- Fixed frame of a small stapler: carries the hinge, centres the magazine and clinches the staples. 20,000 a year, indoors.
- Datum: wood's top face, below the hinge axis; y forward.
- Pin: 2.5 mm, 7 mm up.
- Wood: 2 mm screws at y −6.5 and 17; a 5 mm spring rises at 26.1; a recess 12.5 × 4 × 1.2 mm deep at 54.5.
- Magazine: ears 11.4 mm apart inside, tops 3.1 mm above the pin, to be stopped at 1.5° nose-up; floor's tail 9.0 mm wide at y 5–8; walls 11.3 mm over, farther forward.
- Pusher lugs, 10.8 mm over, stop at y 7.
- Lid walls: 13.6 mm apart inside. Open, the lid leans 9° past vertical, its rear face 3.5 mm from the pin; two spring fingers, 4.6–6.2 mm off centre, need a step to catch at y −4, 5.85 mm up.
- Staple: 9.4 mm over the legs, lands at y 54.5 with 150 N.
- Paper reaches 20 mm behind the staple.

One pressing holds pin and anvil, so their distance cannot drift with the wood. It is 0.8 mm DC01 steel from a progressive die, nickel plated, with the anvil case hardened against the staple tips.

The ears stand 9.2 mm apart inside, within the magazine's, with 2.6 mm pin holes. Tabs bent outward from them stop the magazine's rise; their rear corners are cut off to steer the closing lid past. The ears' front edges at y 7 stop the pusher. Their rear edges swell to a step for the fingers, and the flanges behind slope so that the open lid lies flat on them.

Two guides, 11.5 mm apart, give the magazine 0.1 mm a side. They end at y 29, which leaves 25.5 mm for paper.

The anvil has two grooves, 3.3 mm off centre, with floors of 2.2 mm radius that roll the legs inward and up. At 1.1 mm deep they clear the wood's recess.

The part in CadQuery (millimetres):

```python
"""Base plate."""

import cadquery as cq
from math import asin, cos, degrees, radians, sin, tan


def turned(y, z, angle):
    """A point swung up about the pin."""
    a = radians(angle)
    return y * cos(a) - z * sin(a), y * sin(a) + z * cos(a)


WIRE_W = 0.5
SHEET, SHEET_R = 0.8, 0.4  # base plate, magazine, arm
BEND = SHEET + SHEET_R
PIN_H = 7  # from the top of the wood base
PIN_HOLE = 2.6
ARM_TILT = 12.5
MAG_TILT = 1.5
OPEN = 86.5
CAP_REAR = -3.5
POCKET_D = 5.5  # seat of the jaw spring
SCREW_YS = (-6.5, 17)
SCREW_HOLE = 2.2
MAG_HALF = 3.1
CHANNEL_X, NOSE, SLIT = 4.85, 55, 0.65  # channel 9.7 for No. 10 staples
BOSS_Y = 26
WALL_X = CHANNEL_X + SHEET
PLATE_X, EAR_R, EAR_FRONT, TAIL, FLANGE_REAR = 4.6, 3.4, 7, -11.8, -9.5
CAM_Y, CAM_Z, NOTCH_Y = -4.1, PIN_H - 1.15, -3  # each ear swells to a step, behind which a detent finger holds the top open
STOP_REAR, STOP_X = 3.8, 6.6  # tabs over the magazine's ears
LEAD_X, LEAD_L = 0.5, 1  # their rear corners are cut off, and steer the closing arm past them
STOP_Z = PIN_H + MAG_HALF + EAR_FRONT * tan(radians(MAG_TILT))
FLANGE_FRONT, PLATE_FRONT, ANVIL_X = 21, 59.5, 7
SIDE_PLAY = 0.1
GUIDE_REAR = 22.5
GUIDE_FRONT = 29
GUIDE_H = 7.2
GUIDE_X = WALL_X + SIDE_PLAY
DIP = degrees(asin((PIN_H - SHEET - MAG_HALF) / (NOSE - SLIT)))  # of the magazine when its floor lies on the anvil
ANVIL_Y = turned(NOSE - WIRE_W / 2, -MAG_HALF, -DIP)[0]
CLINCH_X, CLINCH_R, CLINCH_L, CLINCH_W, CLINCH_H = 3.3, 2.2, 4, 2.9, 1.1  # the anvil's two curling grooves
RIB_X, RIB_L = 2.6, 1.6  # kept clear of the bends
RIB_YS, RIB_W, RIB_DEPTH = [4.5 + 2.6 * k for k in range(5)], 0.3, 0.2
PLATE_TAIL = [(0, TAIL, 0), (2.8, TAIL, 3), (PLATE_X - SHEET_R, FLANGE_REAR, 0)]
PLATE_RELIEF = [(3.7, FLANGE_FRONT, 0.45), (3.7, GUIDE_REAR, 0.45)]
PLATE_NOSE = [(GUIDE_X - SHEET_R, 38, 10), (ANVIL_X, 46, 10), (ANVIL_X, PLATE_FRONT, 4)]
PLATE_GUIDE = [(GUIDE_REAR, BEND, 0), (GUIDE_REAR, GUIDE_H, 1.5), (GUIDE_FRONT, GUIDE_H, 1.5), (GUIDE_FRONT, BEND, 0)]
SWING = radians(ARM_TILT + OPEN)  # the rear flanges slope so that the open cap lies flat on them
LANDING = [(y, PIN_H + (CAP_REAR - y * cos(SWING)) / sin(SWING)) for y in (FLANGE_REAR, NOTCH_Y)]
PLATE_EAR = [(FLANGE_REAR, BEND, 0), (*LANDING[0], 0.4), (*LANDING[1], 1.5), (NOTCH_Y, CAM_Z, 0.4), (CAM_Y, CAM_Z, 0.4),
             (CAM_Y, PIN_H + EAR_R, 4), (1.6, PIN_H + EAR_R, 2), (STOP_REAR, 8, 0.6)]
PLATE_FLANGE = [(EAR_FRONT, 2.9, 1), (FLANGE_FRONT, 2.3, 0.6), (FLANGE_FRONT, BEND, 0)]
JAW_Y = turned(BOSS_Y, -MAG_HALF, MAG_TILT)[0]


def outline(corners):
    """A polygon with rounded corners."""
    points = [c[:2] for c in corners]
    shape = cq.Sketch().polygon(points + points[:1])
    for u, v, radius in corners:
        if radius:
            shape = shape.reset().vertices(cq.selectors.NearestToPointSelector((u, v, 0))).fillet(radius)
    return shape.reset()


def both_sides(half):
    """The corners of a symmetric outline, from those right of its middle."""
    half = [c for c in half if c[0]]
    return half + [(-u, v, r) for u, v, r in reversed(half)]


def channel(inner_x, edge_z):
    """The section of a U in sheet: its inner half width and the height of its edges."""
    outer_x = inner_x + SHEET
    return outline(both_sides([(outer_x, 0, BEND), (outer_x, edge_z, 0), (inner_x, edge_z, 0), (inner_x, SHEET, SHEET_R)]))


def curling_groove():
    """Below z = 0: walls that slope at 45 degrees, and a floor that is one arc from end to end."""
    floor = (
        cq.Workplane("XZ")
        .center(0, CLINCH_R - CLINCH_H)
        .circle(CLINCH_R)
        .extrude(CLINCH_L / 2, both=True)
    )
    return (
        cq.Workplane("XY")
        .slot2D(CLINCH_L, CLINCH_W)
        .extrude(-CLINCH_H - 0.1, taper=45)
        .intersect(floor)
    )


# Ear with its low flange, and the tab that stops the magazine's rise
ear = outline(PLATE_EAR + [(STOP_REAR, STOP_Z - SHEET_R, 0), (EAR_FRONT, STOP_Z - SHEET_R, 0)] + PLATE_FLANGE)
ear = ear.push([(0, PIN_H)]).circle(PIN_HOLE / 2, mode="s").reset()
tab = outline([
    (PLATE_X, PIN_H, 0), (PLATE_X, STOP_Z + SHEET, BEND), (STOP_X, STOP_Z + SHEET, 0),
    (STOP_X, STOP_Z, 0), (PLATE_X + SHEET, STOP_Z, SHEET_R), (PLATE_X + SHEET, PIN_H, 0),
])
lead = (
    cq.Workplane("XY", origin=(0, 0, STOP_Z))
    .polyline([(STOP_X - LEAD_X, STOP_REAR), (STOP_X, STOP_REAR), (STOP_X, STOP_REAR + LEAD_L)])
    .close()
    .extrude(SHEET)
)
guide = cq.Workplane("YZ", origin=(GUIDE_X, 0, 0)).placeSketch(outline(PLATE_GUIDE)).extrude(SHEET)
plate = (
    cq.Workplane("YZ", origin=(PLATE_X, 0, 0))
    .placeSketch(ear)
    .extrude(SHEET)
    .union(cq.Workplane("XZ", origin=(0, EAR_FRONT, 0)).placeSketch(tab).extrude(EAR_FRONT - STOP_REAR))
    .cut(lead)
    .union(guide)
    .mirror("YZ", union=True)
)
for x, rear, front in ((PLATE_X, FLANGE_REAR, FLANGE_FRONT), (GUIDE_X, GUIDE_REAR, GUIDE_FRONT)):
    plate = plate.union(
        cq.Workplane("XZ", origin=(0, front, 0)).placeSketch(channel(x, BEND + 0.1)).extrude(front - rear)
    )
floor = outline(both_sides(PLATE_TAIL + [(PLATE_X - SHEET_R, FLANGE_FRONT, 0)] + PLATE_RELIEF
                           + [(GUIDE_X - SHEET_R, GUIDE_REAR, 0)] + PLATE_NOSE))
plate = (
    plate
    .union(cq.Workplane("XY").placeSketch(floor).extrude(SHEET))
    .cut(cq.Workplane("XY").pushPoints([(0, y) for y in SCREW_YS]).circle(SCREW_HOLE / 2).extrude(SHEET))
    .cut(cq.Workplane("XY").center(0, JAW_Y).circle(POCKET_D / 2).extrude(SHEET))
)

# Anvil: two grooves pressed through the sheet, whose arcs roll the legs inward and up again
groove = curling_groove()
for x in (-CLINCH_X, CLINCH_X):
    plate = plate.union(groove.translate((x, ANVIL_Y, 0)))
    plate = plate.cut(groove.translate((x, ANVIL_Y, SHEET)))

ribs = (
    cq.Workplane("XY", origin=(0, 0, SHEET))
    .pushPoints([(x, y) for x in (-RIB_X, RIB_X) for y in RIB_YS])
    .rect(RIB_L, RIB_W)
    .extrude(-RIB_DEPTH)
)
result = plate.cut(ribs)
```
